Inside the hollow lower arm of a robot, a limp loom of twelve loose cables and air hoses, 4 to 8 mm thick, in a 38 mm fabric sleeve has to be held against a flat pad near each end, so that the bending at the joints does not drag it along. Each pad is 24 mm wide along the loom, and the wall behind it has two 5.5 mm holes, 39 mm to either side of the loom's middle, through which M5 screws come from outside; nobody can reach behind the part with a spanner. At the tighter end the cavity is about 100 mm wide and 45 mm deep above the pad, and two are used per arm, 600 a year.

The screws arrive from outside and the cavity is closed to a spanner, so the threads must already be on the part. It has two 6.4 mm holes, 78 mm apart, for self-clinching M5 nuts. They are pressed in from the side away from the pad, so the screws pull them tighter into the sheet.

The shape is a hat section folded from 2 mm steel sheet. It is 38 mm wide inside, like the sleeve, but only 34 mm high. Drawing the feet down onto the pad flattens the sleeve by 4 mm, but that alone would not hold the loom: its cables and hoses have a section of about 370 mm² in all, bunch to a thickness of about 26 mm and could slide under the 34 mm. So at each pad they are taped together and wrapped, inside the sleeve, in three turns of soft rubber strip, 30 mm wide and 2 mm thick. That fills the sleeve to 38 mm, and the 4 mm squeezes the rubber and grips them.

The rubber holds the feet 4 mm off the pad until the screws draw them down. The far side of the nuts is then 8 mm above the pad. At the tighter end the arm's M5 x 25 screws reach only 6 mm past the pad and would catch barely one thread, so the arm's designer is asked for M5 x 30, which reach 11 mm.

The steel strip is 18 mm wide and stays within the 24 mm pad. Over its feet it measures 92 mm and it stands 36 mm high, or 40 mm before the screws draw it down, so it fits the tighter end. Laser cutting and four bends need no special tool, and tumbling takes off the edges that could cut the sleeve.

The model, in build123d:

```python
"""Arm saddle."""

import math
from typing import NamedTuple
from build123d import *

UP = Rot(0, 0, 0)
RIGHT = Rot(90, 0, 0)
PITCH = {3: 0.5, 4: 0.7, 5: 0.8, 6: 1, 8: 1.25, 10: 1.5, 12: 1.75, 16: 2}
LEAD_IN = 0.8  # chamfer of seats and spigots


class Holes(NamedTuple):
    """Like holes. Each place is a mouth, with z out of the metal."""

    name: str
    at: list
    d: float
    depth: float
    kind: str = "clear"  # clear or tap through: right through; tap or ream: to that depth; spot: a flat seat
    sink: tuple = ()  # counterbore: diameter, depth
    fine: float = 0  # pitch, if not coarse

    @property
    def pitch(self):
        return self.fine or PITCH[self.d]

    @property
    def drill(self):
        return {6.75: 6.8}.get(self.d - self.pitch, round(self.d - self.pitch, 2)) if "tap" in self.kind else self.d

    @property
    def drilled(self):
        return self.depth + (2.5 * self.pitch if self.kind == "tap" else 0)

    def seats(self, height=0):
        """Where the heads of the screws bear."""
        return [p * Pos(0, 0, height - (self.sink[1] if self.sink else 0)) for p in self.at]


class Seat(NamedTuple):
    """A machined bore with a lead-in. Its place is the mouth, with z out of the metal."""

    name: str
    at: Location
    d: float
    depth: float
    cored: float = 0  # diameter of the hole in the blank
    lead: float = LEAD_IN


class Flat(NamedTuple):
    """A milled face or pocket. Its place is on the floor, and its outline runs round circles (x, y, r)."""

    name: str
    at: Location
    circles: list
    height: float


def polar(r, angle, about=(0, 0)):
    return about[0] + r * math.cos(math.radians(angle)), about[1] + r * math.sin(math.radians(angle))


def grid(place, xs, ys):
    return [place * Pos(x, y) for x in xs for y in ys]


def both(v):
    return -v, v


def turned(profile, at=UP):
    """A solid of revolution from (r, z) corners; a third number rounds that corner."""
    return Solid.revolve(Plane.XZ * Face(outline(profile)), 360, Axis.Z).moved(at)


def cutters(f):
    if isinstance(f, Flat):
        return [prism(band(f.circles), 0, f.height, f.at)]
    r = f.d / 2
    if isinstance(f, Seat):
        mouth = [(0, 0.5), (r + f.lead + 0.5, 0.5), (r, -f.lead)] if f.lead else [(0, 0), (r, 0)]
        return [turned([*mouth, (r, -f.depth), (0, -f.depth)], f.at)]
    side = [(0, 0), (f.sink[0] / 2, 0), (f.sink[0] / 2, -f.sink[1]), (r, -f.sink[1])] if f.sink else [(0, 0), (r, 0)]
    tail = [(f.drill / 2, -f.depth), (f.drill / 2, -f.drilled)] if f.kind == "tap" else []
    point = 0.18 * f.drill if f.kind in ("tap", "ream") else 0
    return [turned([*side, (r, -f.depth), *tail, (0, -f.drilled - point)], p) for p in f.at]


def cut(*features):
    """Takes holes and seats out of the part that is being built."""
    add([c for f in features for c in cutters(f)], mode=Mode.SUBTRACT)


def outline(corners):
    """A closed wire through (x, y) corners; a third number rounds that corner."""
    points, runs = [Vector(c[0], c[1]) for c in corners], []
    for k, (c, p) in enumerate(zip(corners, points)):
        if len(c) < 3:
            runs.append([p])
            continue
        a, b = (points[k - 1] - p).normalized(), (points[(k + 1) % len(points)] - p).normalized()
        half = math.acos(a.dot(b)) / 2
        runs.append([p + a * (c[2] / math.tan(half)), p + (a + b).normalized() * (c[2] / math.sin(half) - c[2]), p + b * (c[2] / math.tan(half))])
    return joined(runs)


def joined(runs):
    edges = []
    for run, after in zip(runs, runs[1:] + runs[:1]):
        if len(run) == 3:
            edges.append(Edge.make_three_point_arc(*run))
        edges.append(Edge.make_line(run[-1], after[0]))
    return Wire(edges)


def band(circles, inset=0):
    """A wire drawn anticlockwise round circles (x, y, r), as a belt lies; a negative r is a hollow."""
    circles, runs = [(x, y, r - inset) for x, y, r in circles], []
    if len(circles) == 1:
        return Wire.make_circle(circles[0][2], Plane((*circles[0][:2], 0)))
    normals = [math.degrees(math.atan2(b[1] - a[1], b[0] - a[0]) - math.acos((a[2] - b[2]) / math.dist(a[:2], b[:2]))) for a, b in zip(circles, circles[1:] + circles[:1])]
    for (x, y, r), start, end in zip(circles, normals[-1:] + normals, normals):
        sweep = (end - start) % 360 if r > 0 else -((start - end) % 360)
        runs.append([Vector(polar(r, start + f * sweep, (x, y))) for f in ((0, 0.5, 1) if r else (0,))])
    return joined(runs)


def prism(wire, z0, z1, at=UP):
    return Solid.extrude(Face(wire), (0, 0, z1 - z0)).moved(at * Pos(0, 0, z0))


def folded(line, t, z0, z1, at=UP):
    """Sheet bent along a line of (x, y) corners, t thick to the line's left, with inner radius t."""
    points, left, right = [Vector(p) for p in line], [], []
    for k, p in enumerate(points):
        a = (p - points[k - 1] if k else points[1] - p).normalized()
        b = (points[k + 1] - p).normalized() if k < len(points) - 1 else a
        n, turn = Vector(-(a + b).Y, (a + b).X).normalized(), a.cross(b).Z
        q = p + n * (t / n.dot(Vector(-a.Y, a.X)))
        radii = ((), ()) if abs(turn) < 1e-6 else ((2 * t,), (t,)) if turn > 0 else ((t,), (2 * t,))
        right.append((p.X, p.Y, *radii[0]))
        left.append((q.X, q.Y, *radii[1]))
    return prism(outline(right + left[::-1]), z0, z1, at)


CLINCH = {4: (5.4, 7.9), 5: (6.4, 8.7)}  # self-clinching nuts: hole and body
TIE_Z = 39
SADDLE_T, SADDLE_W, SADDLE_H, SADDLE_L = 2, 20, 44, 18
SADDLE_LINE, HARNESS_SADDLE_LINE, ARM_SADDLE_LINE = ([(-foot, 0), (-w, 0), (-w, h), (w, h), (w, 0), (foot, 0)] for foot, w, h in ((41, SADDLE_W, SADDLE_H), (41, 18, 36), (TIE_Z + 7, 19, 34)))
SADDLE_NUT_HOLES = Holes("saddle nuts", grid(Pos(0, 0, SADDLE_T), both(TIE_Z), [0]), CLINCH[5][0], SADDLE_T)
line = ARM_SADDLE_LINE  # 34 high inside: it squeezes the loom, which is built up with rubber strip to 38, by 4
holes = SADDLE_NUT_HOLES

with BuildPart() as saddle:
    add(folded(line, SADDLE_T, *both(SADDLE_L / 2), RIGHT))
    cut(holes)

result = saddle.part
```
